In a wafer robot, vacuum passes from a fixed standpipe into a hollow shaft that turns and slides around it. This part sits on the pipe's end and carries the seal between them.

- Standpipe: 3 mm outside diameter, upright, on the shaft's axis; it ends 3.5 mm above the part's lower face.
- Shaft: stainless steel, reamed to 6 mm. Its open end lies 22 mm below the part's lower face with the lift down, and 2 mm below it with the lift up. The lift may overrun by 1 mm each way.
- The bore has at least 16 mm of free length above the part's lower face.
- Seal: one O-ring, 3.5 mm bore, 1.5 mm cord.
- Motion: 20 mm of stroke and up to 470° of turning, about once a minute.
- Vacuum: 80 kPa below the room, in clean dry air.
- 200 a year.

The piston has to guide itself in the bore without scoring it, so it is turned from C360 brass, which runs well against stainless steel. Its lands are 5.8 mm in diameter and leave 0.1 mm all round. The O-ring's groove is 3.55 mm in diameter and 2 mm wide. In a 6 mm bore the cord has 1.225 mm of room, a squeeze of 18 %.

The pipe's socket is 3.1 mm wide, which leaves 0.05 mm all round for retaining compound. It stops 3.5 mm up, 1 mm short of the groove. From there on the passage is only 2 mm wide, so 0.78 mm of wall remains under the O-ring; a 3.1 mm bore right through would leave 0.2 mm.

The whole piece is 8 mm long. Even with the lift overrun at the top, it stays 1 mm inside the shaft. Vacuum pulls on it with at most 0.08 x 28.3 = 2.3 N, which the bond carries easily.

CAD program (build123d, mm):

```python
"""Piston."""

import math
from build123d import *

EDGE = 0.4  # lead-in on turned edges
BOND = 0.05  # room for retaining compound


def height(steps, count=None):
    """Length of the first count steps of a turned piece."""
    return sum(step[-1] for step in steps[:count])


PIPE_D = 3
CYLINDER_D = 6
PISTON = [(CYLINDER_D - 0.2, 4.5), (3.55, 2), (CYLINDER_D - 0.2, 1.5)], [(PIPE_D + 2 * BOND, 3.5), (2, 4.5)]


def profile(steps, bore=False, edge=EDGE):
    """Points (radius, z) along turned steps, with a lead-in on every square outside corner."""
    points, z = [], 0
    for step in steps:
        points += [p for p in ((step[0] / 2, z), (step[-2] / 2, z + step[-1])) if p not in points]
        z += step[-1]
    inward = 1 if bore else -1
    ends = [(points[0][0] + 3 * inward, 0), *points, (points[-1][0] + 3 * inward, z)]
    out = []
    for a, p, b in zip(ends, ends[1:], ends[2:]):
        face, side = (a, b) if a[1] == p[1] else (b, a)
        if face[1] == p[1] and side[0] == p[0] and (face[0] - p[0]) * inward > 0:
            c = min(edge, 0.4 * abs(face[0] - p[0]), 0.3 * abs(side[1] - p[1]))
            pair = [(p[0] + inward * c, p[1]), (p[0], p[1] + math.copysign(c, side[1] - p[1]))]
            out += pair if face is a else pair[::-1]
        else:
            out.append(p)
    return out


def turned(outside, bore, edge=EDGE):
    """The half section of a turned piece, to be revolved about z."""
    inside = profile(bore, True, edge) if bore else [(0, 0), (0, height(outside))]
    with BuildSketch(Plane.XZ, mode=Mode.PRIVATE) as section:
        Polygon(*profile(outside, False, edge), *inside[::-1], align=None)
    return section.sketch


steps = PISTON
edge = 0.2

with BuildPart() as ring:
    revolve(turned(*steps, edge), Axis.Z)

result = ring.part
```
